A telephone handset has a black moulded grip with a metal cup at each end. We need the link between grip and cup: two per handset, 4,000 a year, bright finish, indoors.

Zero is the grip's end face, on its axis.
- Grip: end face 26 mm across; socket 16.1 mm across and 12.5 mm deep. An M2.5 screw comes in from the side, 6 mm inside the end.
- Cup: spun brass, 66 mm across, centred at +60 mm. Its flat back lies in a plane 3.5 mm from the axis and has a 4 mm wire hole at +35.5 mm.
- Cord cap: 34 mm across, on the flat back of one of the two cups and centred on it, so its edge comes to +43 mm.
- Cradle hook: 10 mm wide, 13 mm inside radius; it carries the handset at +14 mm.
- Up to four 1.2 mm wires run from the socket into the cup.

Allow 50 N sideways at the cup's centre. The whole handset must stay light.

The wires decide the inside and the cup decides the outside. The part is turned and drilled from brass bar, soldered to the cup, and plated with it.

A 16 mm spigot, 12 mm long and tapped M2.5, fits the grip. A 26 mm flange covers the joint. Beyond it a plain 15 mm shank gives the cradle hook a smooth seat.

From +26.5 mm the shank is milled flat, 3.5 mm from the axis, to lie on the cup's back. The main bore is 10.6 mm to save weight, but at that size it would break through the flat. So it drops to 5 mm at +25 and leaves a 1 mm wall there. A 4 mm hole through the flat meets the cup's wire hole, and the far end stays closed and rounded. It stops at +42.5 mm, 0.5 mm short of the cord cap.

Bending is worst where the 15 mm shank begins, at +7: 50 × 53 / 249 ≈ 11 MPa, low for brass.

The part in CadQuery (millimetres):

```python
"""End tube."""

import cadquery as cq

GRIP_L = 96
TUBE_R = 7.5
TUBE_FLAT = 3.5
TUBE_SPIGOT = 12
CUP_X = 108
CUP_R = 33

TUBE_L = CUP_X - GRIP_L / 2 - 17.5
TUBE_VENT = TUBE_L - 7

tube = (
    cq.Workplane("XZ")
    .moveTo(5.3, -TUBE_SPIGOT)
    .lineTo(8, -TUBE_SPIGOT)
    .lineTo(8, 0)
    .lineTo(13, 0)
    .lineTo(13, 1)
    .tangentArcPoint((11, 3), relative=False)
    .lineTo(9.5, 3)
    .lineTo(9.5, 5.5)
    .tangentArcPoint((8, 7), relative=False)
    .lineTo(TUBE_R, 7)
    .lineTo(TUBE_R, TUBE_L - 5)
    .tangentArcPoint((TUBE_R - 5, TUBE_L), relative=False)
    .lineTo(0, TUBE_L)
    .lineTo(0, TUBE_VENT + 3)
    .lineTo(2.5, TUBE_VENT + 3)
    .lineTo(2.5, 25)
    .lineTo(5.3, 25)
    .close()
    .revolve(360, (0, 0, 0), (0, 1, 0))
)

flat = cq.Workplane("XY", origin=(TUBE_FLAT, 0, CUP_X - CUP_R - GRIP_L / 2 - 0.5)).box(
    TUBE_R, 3 * TUBE_R, TUBE_L, centered=(False, True, False)
)
vent = cq.Workplane("YZ", origin=(0, 0, TUBE_VENT)).circle(4 / 2).extrude(TUBE_FLAT)
screw = cq.Workplane("XZ", origin=(0, 0, -TUBE_SPIGOT / 2)).circle(2.5 / 2).extrude(1.5 * TUBE_R, both=True)

result = tube.cut(flat).cut(vent).cut(screw)
```
